Draws a mill's crank onto its tapered shaft, and comes off by hand when the mill is cleaned.

- Thread: M8 × 1.25 stud, 10.5 mm long beyond the washer.
- Seat: a spring washer 16 mm in diameter, lying on the crank's hub, whose end is about 29 mm across.
- The crank's arm rises through the plane of the hub's face some 35 mm from the axis; fingers must fit between.
- Hand torque of about 2 N m.
- It clamps only. The taper and its flat carry the drive.
- Handled with wet or floury fingers, so no sharp corners.
- Made by an iron foundry, 5,000 a year.

A round knob suits a nut that is turned by hand, if its rim gives the fingers a hold. At 31.5 mm in diameter it takes 2 N m with 63 N on each side, and that pulls the crank on with about 2 / (0.2 × 0.008) = 1.25 kN. It leaves some 19 mm for fingers beside the arm.

On a smooth rim, wet or floury fingers would slip. With friction of about 0.3, a hard pinch of 100 N gives only 0.3 × 100 × 0.0315 = 0.95 N m, under half of the 2 N m. So the rim has six cast flutes, 10 mm wide and 2.5 mm deep, with rounded edges, and the fingers push against lobes. With 100 N square to a lobe's flank on each side, some 9.4 mm off the axis, they give 2 × 100 × 0.0094 = 1.9 N m even without friction. Friction along the flanks, 11 mm off the axis, adds 2 × 0.3 × 100 × 0.011 = 0.7 N m, which makes about 2.5 N m. The flutes run along the axis, and the rim's rounding widens them both ways from the parting, so the nut still draws from the sand.

The load is small and steady, so plain cast iron is enough. The nut is sand cast with its parting at the widest part of the rim, from where it narrows both ways. The rim is rounded, and the corner under it gets the foundry's usual small fillet on the pattern.

Below the rim, a 26 mm neck covers the whole washer. The height of 10.5 mm uses all of the stud, which ends flush with the knob. Face, hole and thread are cut in one chucking, so the seat is square to the thread. Facing would leave the neck's edge sharp, so it gets a 0.5 mm chamfer in the same chucking. The outside is tinned.

CAD program (CadQuery, mm):

```python
"""Crank nut."""

import cadquery as cq

STOCK = 1.5
STUD = 8
KNOB_D, KNOB_T, KNOB_NECK_D, KNOB_H = 31.5, 7, 26, 10.5
FLUTES, FLUTE_D, FLUTE_DEPTH = 6, 16.5, 2.5  # 10 mm wide at the rim
LOBE_R, RIM_R = 4, 3  # the lobes' rounding, seen along the axis and from the side


def outline(*corners):
    """A face through corners (x, y), or (x, y, radius) where they are rounded."""
    points = [corner[:2] for corner in corners]
    face = cq.Sketch().polygon(points + points[:1])
    for x, y, *radius in corners:
        if radius:
            corner = cq.selectors.NearestToPointSelector((x, y, 0))
            face = face.reset().vertices(corner).fillet(radius[0])
    return face.reset()


def revolved(*corners):
    """A round body about z, from corners (r, z) or (r, z, radius)."""
    return cq.Workplane("XZ").placeSketch(outline(*corners)).revolve(360, (0, 0, 0), (0, 1, 0))


def crank_nut_casting():
    """A fluted knob on a neck; the parting is halfway up the knob's rim."""
    neck, rim = KNOB_H - KNOB_T, KNOB_H - KNOB_T / 2
    flutes = (
        cq.Workplane("XY", origin=(0, 0, neck))
        .polarArray(KNOB_D / 2 - FLUTE_DEPTH + FLUTE_D / 2, 0, 360, FLUTES)
        .circle(FLUTE_D / 2)
        .extrude(KNOB_T)
    )
    knob = (
        cq.Workplane("XY", origin=(0, 0, neck))
        .circle(KNOB_D / 2)
        .extrude(KNOB_T)
        .cut(flutes)
        .edges("|Z")
        .fillet(LOBE_R)
        .faces("|Z")
        .edges()
        .fillet(RIM_R)
    )
    return knob.union(revolved((0, -STOCK), (KNOB_NECK_D / 2 - 0.3, -STOCK), (KNOB_NECK_D / 2, rim), (0, rim)))


result = (
    crank_nut_casting()
    .cut(cq.Workplane("XY").circle(KNOB_D).extrude(-2 * STOCK))
    .faces("<Z").edges().chamfer(0.5)  # the neck's edge, before the hole is cut
    .cut(cq.Workplane("XY", origin=(0, 0, -STOCK)).circle(STUD / 2).extrude(KNOB_H + 2 * STOCK))
)
```
